Four of these hold the base of an outdoor display figure to a concrete floor, so 80 are needed a year. Each joins the vertical face of a steel box tube, 80 mm high and resting on the floor, to one M12 floor anchor with a 24 mm washer, whose nut is tightened from above with a socket wrench beside the tube. In a gale the anchor holds 200 N upward and 280 N sideways; the lug stands in rain.

A flat tab welded to the foot of the tube is enough. It is laser-cut from 6 mm S235, which welds readily to the base and is painted with it.

The hole is 13.5 mm for an M12 anchor. Its centre stands 30 mm from the tube, so an anchor washer of 12 mm radius leaves 18 mm beside it for the wrench. The tab is 44 wide and 52 long, which leaves about 15 mm of steel on each side of the hole.

Uplift bends it most at the weld: 200 N × 30 mm = 6 Nm on a section modulus of 44 × 6² / 6 = 264 mm³, or 23 MPa. The 280 N sideways load is small for the 44 mm weld. The two free corners are rounded by about 15 mm, so no sharp point is left at foot level.

CAD program (FreeCAD, mm):

```python
"""Anchor lug."""

import FreeCAD as App
import Part
from FreeCAD import Vector

ANCHOR_HOLE = 13.5
ANCHOR_LUG = (44, 52, 6)
ANCHOR_ROOT = ANCHOR_LUG[1] - ANCHOR_LUG[0] / 2
size = ANCHOR_LUG
root = ANCHOR_ROOT
hole = ANCHOR_HOLE

width, length, thickness = size
plate = Part.makeBox(width, length, thickness, Vector(-width / 2, -root, 0))
corners = [
    e for e in plate.Edges
    if e.CenterOfMass.y > 0 and abs(e.CenterOfMass.z - thickness / 2) < 1e-6
]
plate = plate.makeFillet(width / 3, corners)
plate = plate.cut(Part.makeCylinder(hole / 2, thickness + 2, Vector(0, 0, -1)))

result = plate
Part.show(result)
```
